A prosthetic thumb bends on one axis and swings on another. This part joins the axes.

- Datum: bending axis; x toward the swing axis, z toward the fingers; angles from x toward z.
- Bending: 80° on a 3 mm pin, in the thumb's fork, 11.2 mm wide, its floor 8.4 mm from the axis.
- A link, 1.5 mm thick, pulls a 2.5 mm pin at (5.8, 6.9) toward −x with up to 1.2 kN; as the thumb bends, the pull turns by 80° toward +z.
- A 2.5 mm pin fixed in the thumb circles at 5 mm radius from −36° to −116°; it should stop the bending.
- Swing axis: parallel to z, at x = 16. A greased cone on it drives this part: 7.5° to its axis, growing from 6.66 mm across at z = 1.3 to a gear's face at z = 10. Springs on a 12 mm washer at z = 0.7 draw it in with 660 N; it slips at 2.4 N m.
- A notch at z −6.1 to −9.3, radius 5.2 to 9.7 about the swing axis, gives a 4 mm wide stop 65° of swing.
- 150 a year.

Two crossed axes 16 mm apart, and a link that pulls with up to 1.2 kN, call for one solid piece. It is milled from 7075-T6.

The bending end is 11 mm wide, which fits the fork with 0.1 mm a side, and has seats for two flanged bushes. A 1.8 mm slot takes the link. The link's pin sits in 4.6 mm of metal on each side, so 1.2 kN presses with about 52 MPa. With the thumb bent it pulls against the 1.25 mm of metal over the pin, which it shears with about 52 MPa too. An arc slot 2.9 mm wide guides the thumb's fixed pin; one end stops the straight thumb about 1° beyond its travel. At the bent end the slot's arc ends at −114°, and the pin stops the thumb at 80.3°, with 0.08 mm left between the lobe round the link's pin and the fork's floor. With an arc to −115° the lobe would meet the floor at 81.0°, and be 0.04 mm into it when the fixed pin stops at 81.3°.

The hub is 11 mm round with a matching conical bore. It ends at z = 9.4, 0.6 mm before the gear, so the cone can draw in as it wears. At its wide end 1.1 mm of wall is left.

A 4 mm lug reaches back into the notch. At 2.4 N m it presses with about 290 N. Two 3.5 mm holes save mass.

CAD program (CadQuery, mm):

```python
"""Swing bracket. Origin on the bending axis, x toward the swing axis, z toward the fingers. Its hub on the swing axis is the clutch's cup, and the lug behind it stops the swing."""

import math
import cadquery as cq


def polar(radius, angle, about=(0, 0)):
    return about[0] + radius * math.cos(math.radians(angle)), about[1] + radius * math.sin(math.radians(angle))


BUSH_LIP, BUSH_FLANGE_T = 0.5, 0.5  # a bush is pressed in until its flange seats
KNUCKLE_R = 8
KNUCKLE_BUSH_D = 4.5
DRIVE_PIN_D = 2.5
ANCHOR_PIN_D = 2.5
LINK_SLOT = 1.8
ROOT_W = 11
ROOT_HOLES = [polar(5.3, angle) for angle in (105, 160)]
ROOT_HOLE_D = 3.5
STOP_SLOT_W = ANCHOR_PIN_D + 0.4
ANCHOR_R, ANCHOR_ANGLE = 5, -36  # the thumb's fixed pin, when the thumb is straight
THUMB_RANGE = 80
BRACKET_L = 16
THUMB_CRANK, LOBE_R = polar(9, 90 - THUMB_RANGE / 2), 2.5
HUB_ENDS, BRACKET_SLOT_X, BRACKET_SLOT_Z = (0.7, THUMB_CRANK[1] + LOBE_R), 8.4, 3.9
CONE_D = 6.5
CONE_ANGLE = 7.5
STOP_LUG_W = 4
STOP_LUG = [(2, -7), (5, -9), (9.3, -9), (9.3, -5), (7.5, -1)]


def cross_holes(spots, d):
    return cq.Workplane("XZ").pushPoints(spots).circle(d / 2).extrude(20, both=True)


def bush_seats(seat, width):
    """A cross hole on the origin, with a counterbore for a bush's flange in each side."""
    seats = cross_holes([(0, 0)], seat)
    for y in (width / 2, BUSH_FLANGE_T - width / 2):
        flange = cq.Workplane("XZ", origin=(0, y, 0)).circle(seat / 2 + BUSH_LIP).extrude(BUSH_FLANGE_T)
        seats = seats.union(flange)
    return seats


def stop_slot(travel):
    """The anchor pin runs in this slot, whose ends stop the joint; at the bent end it does so before the lobe meets the fork's floor."""
    start = ANCHOR_ANGLE - 1
    end = start + 3 - travel
    middle = (start + end) / 2
    r = STOP_SLOT_W / 2
    inner, outer = ANCHOR_R - r, ANCHOR_R + r
    return (
        cq.Workplane("XZ")
        .moveTo(*polar(outer, start))
        .threePointArc(polar(outer, middle), polar(outer, end))
        .threePointArc(polar(r, end - 90, polar(ANCHOR_R, end)), polar(inner, end))
        .threePointArc(polar(inner, middle), polar(inner, start))
        .threePointArc(polar(r, start + 90, polar(ANCHOR_R, start)), polar(outer, start))
        .close()
        .extrude(ROOT_W, both=True)
    )


def cone_radius(height):
    """Of the clutch's cone, so far from the hub's rear face."""
    return CONE_D / 2 + height * math.tan(math.radians(CONE_ANGLE))


rear, front = HUB_ENDS
side = (
    cq.Sketch()
    .circle(KNUCKLE_R)
    .polygon([
        (THUMB_CRANK[0], rear),
        (BRACKET_L, rear),
        (BRACKET_L, front),
        (THUMB_CRANK[0], front),
        (THUMB_CRANK[0], rear),
    ])
    .push([THUMB_CRANK])
    .circle(LOBE_R)
    .reset()
    .clean()
    .vertices(
        cq.selectors.NearestToPointSelector((KNUCKLE_R, rear, 0))
        + cq.selectors.NearestToPointSelector((*polar(KNUCKLE_R, 66), 0))
    )
    .fillet(1.6)
    .reset()
)

hub = cq.Workplane("XY", origin=(BRACKET_L, 0, rear)).circle(ROOT_W / 2).extrude(front - rear)
stop_lug = cq.Workplane("XZ").polyline(STOP_LUG).close().extrude(STOP_LUG_W / 2, both=True)
link_slot = (
    cq.Workplane("XY", origin=(0, 0, BRACKET_SLOT_Z))
    .slot2D(2 * BRACKET_SLOT_X + LINK_SLOT, LINK_SLOT)
    .extrude(front)
)
cone = cq.Solid.makeCone(
    cone_radius(0), cone_radius(front - rear), front - rear, pnt=cq.Vector(BRACKET_L, 0, rear)
)

result = (
    cq.Workplane("XZ")
    .placeSketch(side)
    .extrude(ROOT_W / 2, both=True)
    .union(hub)
    .union(stop_lug)
    .cut(link_slot)
    .cut(stop_slot(THUMB_RANGE))
    .cut(bush_seats(KNUCKLE_BUSH_D, ROOT_W))
    .cut(cross_holes([THUMB_CRANK], DRIVE_PIN_D))
    .cut(cross_holes(ROOT_HOLES, ROOT_HOLE_D))
    .cut(cq.Workplane(obj=cone))
)
```
